Six of these lock the six folding arms of a drone frame, so 6,000 are needed a year. The bar lies across two side plates and slides along slots in them. Distances are from the midplane between the plates.
- Plates: from 8.5 to 13.5 mm on each side, with slots 4.0 mm high.
- Two wedge-shaped jaws on the arm, from 4.7 to 7.9 mm on each side, touch the bar from below, 2.5 mm under the slots' centre line. In a hard landing each pushes up with about 300 N.
- An M3 guide screw is fixed in the middle, pointing along the travel. A coil spring round it, 4.6 mm outside, presses on the bar with 8 to 15 N.
- A finger knob sits on each end, held by an M2.5 screw that reaches 3.5 mm into the bar. The knobs must not pinch the plates.
- It slides on anodised aluminium, outdoors and without grease.

Brass slides dry on anodised aluminium and doesn't rust, and C360 turns and taps easily. The bar is a shouldered pin.

The middle is 5 mm in diameter, which the jaws' height asks for, and 16.6 mm long, 0.2 mm clear of each plate. The ends are 3.9 mm to run in the 4.0 mm slots. Overall it is 27.4 mm long, so each end stands 0.2 mm proud of its plate and the knob tightens against the bar instead of the plate.

Each end is tapped M2.5, 4.7 mm deep. The guide screw has a tapped M3 cross hole, with a 5 mm countersink that centres the spring.

The cross-drilled middle is the weakest section: 300 N x 4.7 mm / 8.1 mm³ = about 175 MPa. The hollow ends come to about 150 MPa. Half-hard C360 yields at around 300 MPa.

The model, in FreeCAD:

```python
"""Lock bar."""

import FreeCAD as App
import Part
from FreeCAD import Vector

M2, M25, M3 = 2, 2.5, 3
PITCH = {M2: 0.4, M25: 0.45, M3: 0.5}
CHEEK_T = 5
CHEEK_Y = 11
CHEEK_IN, CHEEK_OUT = CHEEK_Y - CHEEK_T / 2, CHEEK_Y + CHEEK_T / 2
BAR_D = 5
BAR_PLAY = 0.2
BAR_TAP = (4.7, 5.4)  # depths of thread and drill for the knobs' screws
TRACK_W = 4
TRACK_PLAY = 0.1
BAR_HALF = CHEEK_OUT + BAR_PLAY
SPRING_SEAT = 5
PIN_CHAMFER = 0.3


def drilled(across, deep):
    """A hole down from z = 0, with the drill's point."""
    point = 0.3 * across
    hole = Part.makeCylinder(across / 2, deep, Vector(0, 0, -deep))
    return hole.fuse(Part.makeCone(0, across / 2, point, Vector(0, 0, -deep - point)))


def countersink(across):
    """A 90 degree cone down from z = 0."""
    return Part.makeCone(0, across / 2 + 1, across / 2 + 1, Vector(0, 0, -across / 2))


def tapped_end(place, thread, drill):
    """A blind M2.5 hole in the end of a pin."""
    hole = Part.makeCylinder(M25 / 2, thread, Vector(0, 0, -thread))
    hole = hole.fuse(drilled(M25 - PITCH[M25], drill)).removeSplitter()
    return hole.transformed(place.toMatrix())


def shouldered_pin(body_d, body_half, end_d, half):
    ends = Part.makeCylinder(end_d / 2, 2 * half, Vector(0, 0, -half))
    ends = ends.makeChamfer(PIN_CHAMFER, [e for e in ends.Edges if isinstance(e.Curve, Part.Circle)])
    body = Part.makeCylinder(body_d / 2, 2 * body_half, Vector(0, 0, -body_half))
    return body.fuse(ends).removeSplitter()


part = shouldered_pin(BAR_D, CHEEK_IN - BAR_PLAY, TRACK_W - TRACK_PLAY, BAR_HALF)
for turn in (0, 180):
    rotation = App.Rotation(Vector(1, 0, 0), turn)
    place = App.Placement(rotation.multVec(Vector(0, 0, BAR_HALF)), rotation)
    part = part.cut(tapped_end(place, *BAR_TAP))
part = part.cut(Part.makeCylinder(M3 / 2, 2 * BAR_D, Vector(-BAR_D, 0, 0), Vector(1, 0, 0)))
seat = App.Placement(Vector(-BAR_D / 2, 0, 0), App.Rotation(Vector(0, 1, 0), -90))
part = part.cut(countersink(SPRING_SEAT).transformed(seat.toMatrix()))

result = part.removeSplitter()
Part.show(result)
```
